The wrist body of a 5 kg robot swings ±110° in a fork and carries the last drive. The datum is the wrist centre: x toward the tool, y left along the swing axis.

- Fork: inner faces at y ±47, back wall at x −71. On the left a reducer flange reaches in to y 40.
- Left: reducer output, 54 mm across, face at y 36, twelve M3 threads on a 40 mm circle.
- Right: a 50 × 65 × 7 mm ball bearing, outer face at y −44. Cables enter through its middle.
- Stop: a fixed 8 mm pin, 41 mm behind the axis, reaching in to y −39.5; 1 kN.
- Last drive: 58 mm sleeve, 74 mm flange seated at x 87, eight M3 on a 64 mm circle, and a 3 mm dowel at the top of that circle; it reaches back to x 14.
- A round cover slips over the nose from x 51, on an 82 mm seat, with eight M3 round it at x 81.
- Earth: a wire's tag under an M4 screw, inside the left wall, on the swing axis.
- Setting: at mid-swing a 5 mm gauge pin goes along x through the fork's back wall into the back of the body.
- Swing torque: 34 N m peak. 150 a year.

Two hollow shapes cross here: a drum on the swing axis and a nose for the last drive. One sand core forms both, so the body is cast in A356 and milled only at its seats.

The drum is 106 mm outside and 93 mm inside, a wall of 6.5 mm, which leaves room for the drive's tail and the cables. It is 82 mm wide. That keeps 3 mm to the right prong and 2 mm to the reducer flange, both from milled faces.

On the left, 6 mm of metal lies under the reducer output. At peak torque each of twelve M3 screws holds 34 / 0.020 / 12 = 142 N, easily done by friction. On the right the bearing seat is 65.03 mm, for a bonded ring. Round it runs a groove 9 mm wide and 5 mm deep for the stop pin, long enough for a rubber buffer at each end and 3° of overtravel.

The nose is milled down to 82 mm for its cover, and its bore guides the drive's sleeve over 18 mm.

The part in CadQuery (millimetres):

```python
"""Wrist."""

import math
import cadquery as cq

DRAFT = 1.5
LEAD_IN = 0.5  # chamfer of bores and spigots
SLIP = 0.03
PIN_GRIP = 0.02
PITCH = {3: 0.5}
CLEAR = {3: 3.4}

WRIST_R, WRIST_RIGHT, WRIST_LEFT = 53, 44, 38
NOSE_D = 82
SLEEVE_START = 51
SLEEVE_END = 109

# the strain wave units of J6 (size 14) and J5 (size 17)
GEAR_14_PCD, GEAR_14_COUNT, GEAR_14_RISE = 64, 8, 19
GEAR_17_OUT_D, GEAR_17_OUT_PCD, GEAR_17_OUT_COUNT = 54, 40, 12
DRIVE_14_CASE = 57.5
HOUSING_FLANGE, SLEEVE_14 = 4, 58  # a catalogue unit sits in a sleeve of its motor housing, and its screws hold both
DOWELS = {3: 8}  # diameter and length; each is pressed into its link by half

IDLE_BEARING = (50, 65, 7)
IDLE_SEAT = IDLE_BEARING[1] + SLIP  # the outer ring is bonded
OVERTRAVEL = 3
J5_RANGE = 110  # to either side
STOP_R, STOP_PIN, STOP_WIDTH, STOP_DEPTH = 41, 8, 9, 5
MASTER_D = 5  # a gauge pin goes through a reamed hole of one link into the next when the axis stands at its setting angle

WRIST_ROOM, WRIST_FLOOR, WRIST_NECK = 93, 30, 75
TOOL_HUB_START = SLEEVE_END + 1
J6_SEAT, J6_RING = TOOL_HUB_START - GEAR_14_RISE - HOUSING_FLANGE, 18


def fall(length, angle=DRAFT):
    return length * math.tan(math.radians(angle))


def spun_x(corners):
    """A solid of revolution about x, through corners (x, r)."""
    return cq.Workplane("XY").polyline(corners).close().revolve(360, (0, 0, 0), (1, 0, 0))


def spun_y(corners):
    """A solid of revolution about y, through corners (r, y)."""
    return cq.Workplane("XY").polyline(corners).close().revolve(360, (0, 0, 0), (0, 1, 0))


def disc_y(d, start, end):
    return cq.Workplane("XZ", origin=(0, start, 0)).circle(d / 2).extrude(start - end)


def barrel(r, right, left, edge):
    """A cast drum about y, widest at its parting."""
    drum = spun_y([(0, -right), (r - fall(right), -right), (r, 0), (r - fall(left), left), (0, left)])
    return drum.faces("<Y or >Y").edges().fillet(edge)


def wrist_blank():
    r = NOSE_D / 2 + 2
    nose = spun_x([(15, 0), (15, WRIST_NECK / 2), (43, WRIST_NECK / 2), (SLEEVE_START - 1, r), (J6_SEAT, r), (J6_SEAT, 0)])
    return nose.union(barrel(WRIST_R, WRIST_RIGHT + 2, WRIST_LEFT + 2, 7))


def stop_groove():
    """The groove in the right face, with round ends."""
    past = OVERTRAVEL + math.degrees((STOP_PIN + STOP_WIDTH) / 2 / STOP_R)
    a = math.radians(180 - J5_RANGE - past)
    c, s, half = math.cos(a), math.sin(a), STOP_WIDTH / 2
    outer, inner = STOP_R + half, STOP_R - half
    tip_x, tip_z = STOP_R * c + half * s, STOP_R * s - half * c
    return (
        cq.Workplane("XZ", origin=(0, -WRIST_RIGHT, 0))
        .moveTo(outer * c, outer * s)
        .threePointArc((-outer, 0), (outer * c, -outer * s))
        .threePointArc((tip_x, -tip_z), (inner * c, -inner * s))
        .threePointArc((-inner, 0), (inner * c, inner * s))
        .threePointArc((tip_x, tip_z), (outer * c, outer * s))
        .close()
        .extrude(-STOP_DEPTH)
    )


def make_wrist():
    wrist = wrist_blank()

    # right face, its stop groove, and the spigot for the sleeve
    wrist = wrist.cut(cq.Workplane("XY").box(120, 16, 120).translate((0, -WRIST_RIGHT - 8, 0)))
    wrist = wrist.cut(stop_groove())
    sleeve = cq.Workplane("YZ", origin=(SLEEVE_START, 0, 0)).circle(NOSE_D / 2 + 5).circle(NOSE_D / 2).extrude(69)
    wrist = wrist.cut(sleeve)

    # room in the drum
    room = disc_y(WRIST_ROOM, 8.5 - WRIST_RIGHT, WRIST_FLOOR - 1.5).edges("%CIRCLE").fillet(5)
    wrist = wrist.cut(room)

    # room and seat of the J6 drive
    wide, throat, seat = DRIVE_14_CASE / 2 + 2.5, SLEEVE_14 / 2 - 3, SLEEVE_14 / 2
    wrist = wrist.cut(spun_x([
        (20, 0), (20, throat), (27, wide), (J6_SEAT - J6_RING, wide), (J6_SEAT - J6_RING, seat),
        (J6_SEAT - LEAD_IN, seat), (J6_SEAT, seat + LEAD_IN), (J6_SEAT, 0)]))

    # seat of the idle bearing
    r, face = IDLE_SEAT / 2, -WRIST_RIGHT
    shoulder = (IDLE_BEARING[1] - 5) / 2
    wrist = wrist.cut(spun_y([
        (0, face), (r + LEAD_IN, face), (r, face + LEAD_IN), (r, face + IDLE_BEARING[2]),
        (shoulder, face + IDLE_BEARING[2]), (shoulder, face + 10), (0, face + 10)]))

    # floor and left face, with the seat of the J5 output
    wrist = wrist.cut(disc_y(56, WRIST_FLOOR - 3, WRIST_FLOOR))
    wrist = wrist.cut(disc_y(101, WRIST_LEFT, WRIST_LEFT + 6))
    r = GEAR_17_OUT_D / 2
    wrist = wrist.cut(spun_y([
        (0, WRIST_LEFT), (r + LEAD_IN, WRIST_LEFT), (r, WRIST_LEFT - LEAD_IN), (r, WRIST_LEFT - 2), (0, WRIST_LEFT - 2)]))
    output_screws = (
        cq.Workplane("XZ", origin=(0, WRIST_LEFT, 0))
        .polarArray(GEAR_17_OUT_PCD / 2, 180 / GEAR_17_OUT_COUNT, 360, GEAR_17_OUT_COUNT)
        .circle(CLEAR[3] / 2)
        .extrude(WRIST_LEFT - WRIST_FLOOR)
    )
    wrist = wrist.cut(output_screws).cut(disc_y(4, WRIST_FLOOR, WRIST_LEFT))

    # threads of the J6 drive, and the dowel that clocks it
    core = 3 - PITCH[3]
    for d, depth in ((3, 10), (core, 10 + 3 * PITCH[3])):
        wrist = wrist.cut(
            cq.Workplane("YZ", origin=(J6_SEAT, 0, 0))
            .polarArray(GEAR_14_PCD / 2, 180 / GEAR_14_COUNT, 360, GEAR_14_COUNT)
            .circle(d / 2)
            .extrude(-depth)
        )
    dowel = (
        cq.Workplane("YZ", origin=(J6_SEAT, 0, GEAR_14_PCD / 2))
        .circle((3 - PIN_GRIP) / 2)
        .extrude(-(DOWELS[3] / 2 + 0.5))
    )
    wrist = wrist.cut(dowel)

    # threads for the screws of the sleeve
    thread_end = NOSE_D / 2 - 5.5
    core_end = thread_end - 3 * PITCH[3]
    screw = (
        cq.Workplane("XY", origin=(81, 0, thread_end)).circle(1.5).extrude(8)
        .union(cq.Workplane("XY", origin=(81, 0, core_end)).circle(core / 2).extrude(8))
    )
    for k in range(8):
        wrist = wrist.cut(screw.rotate((0, 0, 0), (1, 0, 0), 45 * k))

    # hole for the gauge pin
    master = cq.Workplane("YZ", origin=(-WRIST_R - 0.5, 0, 0)).circle(MASTER_D / 2).extrude(4)
    return wrist.cut(master)


result = make_wrist()
```
